This pointer marks the far end of a counted row of holes on a dividing head's index plate, and must be adjustable by hand to spans of up to 300° from a lower pointer, then stay fixed to it while both are turned together. All heights are from the plate's face: the lower pointer has a ring 49 mm across and 3 mm high, with a 33.96 mm hub rising to 8 mm; a 38 mm cap lies at 8.4 mm and the crank handle passes at 9 mm. Holes of 3 mm lie on circles between 30 and 60 mm radius, and the index pin that the pointer must touch is straight up to 3.5 mm. Coolant and chips reach it all day, and the yearly need is 400.

The arm has to turn above the lower pointer's ring yet read down at the plate, so its blade is stepped. I mill it from both sides out of flat brass C360, which stands coolant and cuts cleanly.

The ring has a 34 mm bore on the 33.96 mm hub and fills the height from 3 to 8 mm, under the cap that keeps it on. A 50 mm recess underneath clears the lower ring by 0.5 mm all round. Beyond it the blade drops to between 0.2 and 3 mm above the plate: clear of the face, and low enough to meet the pin's straight part.

The blade reaches 63 mm, past the outer holes, and its reading edge is radial. An M3 set screw through the ring clamps the chosen span against the hub. The ring's 6.5 mm wall takes a 6 mm screw without its end standing out.

The model, in CadQuery:

```python
"""Upper sector arm."""

import cadquery as cq

END_PLAY = 0.2
SECTOR_D, SECTOR_RING, SECTOR_HUB, SECTOR_T, SECTOR_H, BLADE_L, BLADE_W = 49, 47, 34, 3, 8, 63, 9
BLADE_STEPS = ((SECTOR_D / 2 + 3.5, SECTOR_T), (SECTOR_RING / 2, SECTOR_H - 2.5))  # the upper blade steps down to the plate
SECTOR_SCREW_ANGLE = 155

# A ring with a blade whose reading edge is radial.
blade = (
    cq.Workplane("XY", origin=(0, 0, END_PLAY))
    .polyline([(0, 0), (BLADE_L, 0), (BLADE_L, BLADE_W - 4), (0, BLADE_W + 3)])
    .close()
    .extrude(SECTOR_H - END_PLAY)
)
arm = (
    cq.Workplane("XY", origin=(0, 0, END_PLAY))
    .circle(SECTOR_RING / 2)
    .extrude(SECTOR_H - END_PLAY)
    .union(blade)
    .edges("|Z and (not >X)")
    .fillet(2.6)
    .edges("|Z and >X")
    .fillet(1.5)
)

arm = arm.cut(cq.Workplane("XY").circle((SECTOR_D + 1) / 2).extrude(SECTOR_T))
for x, z in BLADE_STEPS:
    step = cq.Workplane("XY").box(BLADE_L, SECTOR_D, SECTOR_H, centered=(False, True, False))
    arm = arm.cut(step.translate((x, 0, z)))
arm = arm.cut(cq.Workplane("XY").circle(SECTOR_HUB / 2).extrude(2 * SECTOR_H))

screw_hole = (
    cq.Workplane("YZ", origin=(0, 0, (SECTOR_T + SECTOR_H) / 2))
    .circle(3 / 2)
    .extrude(SECTOR_D / 2)
    .rotate((0, 0, 0), (0, 0, 1), SECTOR_SCREW_ANGLE)
)
arm = arm.cut(screw_hole)

result = arm
```
